This plate joins everything on the moving head of a laser cutter, which reverses at 36 m/s² and weighs 0.6 kg in all; 300 a year. Take the vertical 8 mm laser beam as datum. The plate lies on a rail carriage centred 45 mm behind it, with M3 threads 4 mm deep on a 20 mm square. A lens sleeve hangs below on M3 screws on a 27 mm square about the beam; the left pair goes on up into a mirror block, and the right pair ends in the plate. On top stand a belt anchor, 44 x 8 mm, 30.7 mm behind the beam with M3 screws 36 mm apart, and a cable chain's M3 screws 81 mm behind, 4 and 16 mm to the right. A proximity switch below needs the plate's left edge 33 mm from the beam.

At 36 m/s² each 100 g costs 3.6 N of drive force, so I choose 6061 and keep the plate to 55 x 117 x 6 mm, about 0.1 kg. Six millimetres is enough for M3 threads in the plate itself, which spares nuts on its underside.

It is milled from flat bar, because the carriage screws need counterbores. They are 6 mm wide and 3.2 mm deep and sink the heads below the surface: the belt anchor lies partly over the front pair. The 2.8 mm left below lets an M3 x 6 screw enter the carriage by 3.2 mm, short of its 4 mm thread.

The beam passes a 12 mm hole, with 2 mm to spare all round. The left sleeve holes are 3.4 mm, to let the long screws through to the mirror block; the right pair, the anchor's and the chain's are M3 threads. The left edge lies at 33 mm for the switch.

CAD program (build123d, mm):

```python
"""Head plate."""

import math
from build123d import *

ALU = 6
CLEAR = {3: 3.4, 4: 4.5, 5: 5.5, 8: 9}  # ISO 273 medium
SINK_D = 6
SINK_DEEP = 3.2
BELT_PITCH = 3
BELT_BACK = 0.8
SMALL_TEETH = 20
LARGE_TEETH = 40
SMALL_R, LARGE_R = (teeth * BELT_PITCH / math.tau for teeth in (SMALL_TEETH, LARGE_TEETH))
BLOCK_HOLES = 20
HEAD_AHEAD = 45  # from the rail to the beam of light
ANCHOR_T = 8
ANCHOR_SCREWS = 36
CHAIN_HOLES = 12
X_CHAIN_Y = 36
X_CHAIN_END = 22
HEAD_W, HEAD_LEFT, HEAD_BACK, BEAM_BORE, SLEEVE_SCREWS = 44, 33, 95, 12, 27
DOWN = (0, 0, -1)
UP = (0, 0, 1)
ON = (Align.CENTER, Align.CENTER, Align.MIN)


def at(point, z=UP, x=None):
    return Location(Plane(origin=point, x_dir=x, z_dir=z))


def grid(pitch, about=(0, 0)):
    """The corners of a hole pattern; a pitch of 0 gives a pair."""
    return sorted({(about[0] + i * pitch[0] / 2, about[1] + j * pitch[1] / 2) for i in (-1, 1) for j in (-1, 1)})


def row(count, pitch, about=0):
    return [about + (k - (count - 1) / 2) * pitch for k in range(count)]


def drill(points, d, way=DOWN, depth=5):
    """Holes that start at the points and run that way."""
    with Locations(*[at(point, way) for point in points]):
        Cylinder(d / 2, depth, align=ON, mode=Mode.SUBTRACT)


def chain_screws(end, way):
    """Where the two screws of a chain's end link lie; the chain leaves that end by way."""
    return row(2, CHAIN_HOLES, end + way * CHAIN_HOLES)


def block_screws(y=0):
    """Sunk screws on the 20 x 20 pattern of an MGN12H block."""
    with Locations(*[(*hole, ALU) for hole in grid((BLOCK_HOLES, BLOCK_HOLES), (0, y))]):
        CounterBoreHole(CLEAR[3] / 2, SINK_D / 2, SINK_DEEP)


ANCHOR_Y = HEAD_AHEAD - SMALL_R - BELT_BACK - ANCHOR_T / 2  # the belt's back lies on the anchor
SLEEVE_HOLES = grid((SLEEVE_SCREWS, SLEEVE_SCREWS))

with BuildPart() as plate:
    with BuildSketch():
        with Locations(((HEAD_W / 2 - HEAD_LEFT) / 2, (HEAD_BACK - HEAD_W / 2) / 2)):  # its left edge covers the home switch
            RectangleRounded(HEAD_W / 2 + HEAD_LEFT, HEAD_BACK + HEAD_W / 2, 3)
    extrude(amount=ALU)
    block_screws(HEAD_AHEAD)
    drill([(0, 0, ALU)], BEAM_BORE, DOWN, ALU)
    drill([(*hole, ALU) for hole in SLEEVE_HOLES[:2]], CLEAR[3], DOWN, ALU)
    chain = [(x, HEAD_AHEAD + X_CHAIN_Y) for x in chain_screws(X_CHAIN_END, -1)]
    drill([(*hole, ALU) for hole in SLEEVE_HOLES[2:] + chain + grid((ANCHOR_SCREWS, 0), (0, ANCHOR_Y))], 3, DOWN, ALU)

result = plate.part
```
